Design the housing for a welding carriage's controls. Zero is its centre, on the deck; x points away from the weld, y to the rear. A gear housing limits it at x = −39.5. M4 threads lie under holes in the deck at x = −14, y = −46, −22 and 60, and leads come up at (−24, −62).

On top goes a flat panel, 77 x 160 mm, that slopes down by 20° toward the operator, with its underside 64 mm up in the middle and M3 screws on a 56 x 141 mm pattern. Inside go a 220 V supply module (39.5 x 91 x 28.5 mm, lug holes 82 mm apart, 12 mm to the operator's side of its middle), a circuit board of 114 x 44 mm with holes on 106 x 36 mm, a 40 mm fan with holes on 32 mm, and a 12 mm fuse holder that mustn't turn. Air is full of fume and metal dust. The panel must come off for service. 300 a year.

One folded tray of 1.5 mm DC01 makes floor, four walls and the panel's ledges: laser-cut, bent, with no welds and no tool to pay for at this volume. It is 73 x 160 mm, so that the sloped panel just covers its opening, and reaches 36.5 mm to the gear side.

The end walls cover the corners, and their tops fold inwards into ledges that lie at the panel's 20°. They take clinch nuts, since 1.5 mm is too thin for threads.

The board stands on the high wall, by the gears, with four holes for spacers. The supply lies on the floor on two clinched studs. The fan blows in through a 37 mm hole in the front end, and six slots of 3 x 24 mm let the air out at the rear. The rear end also has nuts for a filter over the slots; a second one sits behind the fan, on its screws. Both are 0.5 mm mesh, which stops spatter and chips but not fine metal dust or fume. The fan blows these in, so the board must be lacquered and the mains tags sleeved, and the dust vacuumed out at each service, with the plug pulled.

The fuse holder's hole has a flat against turning. With mains inside, a steel box needs an earth point; its hole is in the rear end, and the paint is masked there.

The model, in CadQuery:

```python
"""Control box. One folded tray, about the middle of its floor. The end walls close the corners and carry the panel on ledges."""

import math
import cadquery as cq

UP = (0, 0, 1)
SIDES = (-1, 1)
CLEAR = {3: 3.4, 4: 4.5, 5: 5.5, 6: 6.6, 8: 9}


def sin(degrees):
    return math.sin(math.radians(degrees))


def cos(degrees):
    return math.cos(math.radians(degrees))


def tan(degrees):
    return math.tan(math.radians(degrees))


BODY_X = 68
SIDE_WALL = 9
BOX_X, BOX_Y, BOX_W, BOX_L, BOX_H, BOX_T, BOX_R, BOX_GAP = 77.5, 40, 73, 160, 64, 1.5, 1.5, 0.2
PANEL_SLOPE = 20
LEDGE_W = 15
LEDGE_L = 68
FAN_X = -2.5
FAN_Z = 30
FAN_HOLE = 37
FAN_PITCH = 32
VENT_SIZE, VENT_PITCH, VENT_COUNT, VENT_Z = (24, 3), 5, 6, 24
FUSE_AT = (-2, 53)
FUSE_D = 12.2
EARTH_AT = (27, 42)
CLINCH_HOLE = 4.2  # for M3 self-clinching nuts
PANEL_SCREWS = [(s * 28, t * (BOX_L / 2 - 9.5)) for s in SIDES for t in SIDES]
FUSE_FLAT = 0.6  # the depth of the flat on a barrel and in its D-hole, which keeps it from turning
BOARD_SIZE = (114, 44)
BOARD_Y = 18
BOARD_Z = 26
BOARD_HOLES = [(s * (BOARD_SIZE[0] / 2 - 4), t * (BOARD_SIZE[1] / 2 - 4)) for s in SIDES for t in SIDES]
SUPPLY_AT = (13, 18)
SUPPLY_HOLES = [(SUPPLY_AT[0] + 12, SUPPLY_AT[1] + s * 41) for s in SIDES]
GROMMET_D = 16
BOX_GROMMET = (53.5, -22)
WALL_X = BODY_X - SIDE_WALL / 2
BOX_SCREWS = [(WALL_X, y) for y in (-6, 18, 100)]
PANEL_PLANE = cq.Plane(origin=(0, 0, BOX_H), xDir=(cos(PANEL_SLOPE), 0, -sin(PANEL_SLOPE)),
                       normal=(sin(PANEL_SLOPE), 0, cos(PANEL_SLOPE)))
FAN_HOLES = [(FAN_X + s * FAN_PITCH / 2, FAN_Z + t * FAN_PITCH / 2) for s in SIDES for t in SIDES]
VENT_HOLES = [(s * FAN_PITCH / 2, VENT_Z + t * FAN_PITCH / 2) for s in SIDES for t in SIDES]


def pins(plane, points, d, depth):
    """The round tools that cut holes at points of a workplane."""
    return plane.pushPoints(points).circle(d / 2).extrude(depth)


def keyed_pin(plane, point, d, flat, depth):
    """The tool that cuts a D-hole, with its flat on +x."""
    a, b = point
    r = d / 2
    half = math.sqrt(r**2 - (r - flat) ** 2)
    return (
        plane.moveTo(a + r - flat, b - half)
        .threePointArc((a - r, b), (a + r - flat, b + half))
        .close()
        .extrude(depth)
    )


def flange(root, out, up, width, leg, t, r):
    """A square bend and its leg, which ends at the height leg. root: the middle of the flat's edge, on the face outside the bend."""
    outer = r + t
    return (
        cq.Workplane(cq.Plane(origin=root, xDir=out, normal=cq.Vector(*out).cross(cq.Vector(*up))))
        .moveTo(0, 0)
        .threePointArc((outer * sin(45), outer - outer * cos(45)), (outer, outer))
        .lineTo(outer, leg)
        .lineTo(r, leg)
        .lineTo(r, outer)
        .threePointArc((r * sin(45), outer - r * cos(45)), (0, t))
        .close()
        .extrude(width / 2, both=True)
    )


def rim(x, below=0):
    return BOX_H - x * tan(PANEL_SLOPE) - below / cos(PANEL_SLOPE)


t, bend = BOX_T, BOX_R + BOX_T
x, y = BOX_W / 2, BOX_L / 2
body = cq.Workplane("XY").box(BOX_W - 2 * bend, BOX_L - 2 * bend, t, centered=(True, True, False))

for s in SIDES:
    body = body.union(flange((s * (x - bend), 0, 0), (s, 0, 0), UP, BOX_L - 2 * bend, 2 * bend, t, BOX_R))
    body = body.union(flange((0, s * (y - bend), 0), (0, s, 0), UP, BOX_W - 2 * bend, 2 * bend, t, BOX_R))

    top = rim(x if s > 0 else t - x) - BOX_GAP
    side_wall = (
        cq.Workplane("YZ", origin=(s * x, 0, 0))
        .center(0, bend + 1)
        .rect(BOX_L - 2 * (t + BOX_GAP), top - bend - 1, centered=(True, False))
        .extrude(-s * t)
    )
    body = body.union(side_wall)

    end_wall = (
        cq.Workplane("XZ", origin=(0, s * y, 0))
        .polyline([(-x, bend + 1), (x, bend + 1), (x, rim(x, bend)), (-x, rim(-x, bend))])
        .close()
        .extrude(s * t)
    )
    body = body.union(end_wall)

    ledge = (
        flange((0, s * y, -bend), UP, (0, -s, 0), LEDGE_L, LEDGE_W, t, BOX_R)
        .rotate((0, 0, 0), (0, 1, 0), PANEL_SLOPE)
        .translate((0, 0, BOX_H))
    )
    body = body.union(ledge)

# The fan's end
front = cq.Workplane("XZ", origin=(0, -y, 0))
body = body.cut(pins(front, [(FAN_X, FAN_Z)], FAN_HOLE, -t))
body = body.cut(pins(front, FAN_HOLES, CLEAR[3], -t))

# The vent's end
back = cq.Workplane("XZ", origin=(0, y, 0))
vents = back.center(0, VENT_Z).rarray(VENT_PITCH, 1, VENT_COUNT, 1).slot2D(*VENT_SIZE, 90).extrude(t)
body = body.cut(vents)
body = body.cut(keyed_pin(back, FUSE_AT, FUSE_D, FUSE_FLAT, t))
body = body.cut(pins(back, [EARTH_AT], CLEAR[4], t))
body = body.cut(pins(back, VENT_HOLES, CLINCH_HOLE, t))

# The floor
floor = cq.Workplane("XY")
body = body.cut(pins(floor, [(a - BOX_X, b - BOX_Y) for a, b in BOX_SCREWS], CLEAR[4], t))
body = body.cut(pins(floor, SUPPLY_HOLES, 3, t))
body = body.cut(pins(floor, [(BOX_GROMMET[0] - BOX_X, BOX_GROMMET[1] - BOX_Y)], GROMMET_D, t))

# The board's side and the ledges
board_side = cq.Workplane("YZ", origin=(-x, 0, 0))
body = body.cut(pins(board_side, [(BOARD_Y + a, BOARD_Z + b) for a, b in BOARD_HOLES], CLEAR[3], t))
body = body.cut(pins(cq.Workplane(PANEL_PLANE), PANEL_SCREWS, CLINCH_HOLE, -t))

result = body
```
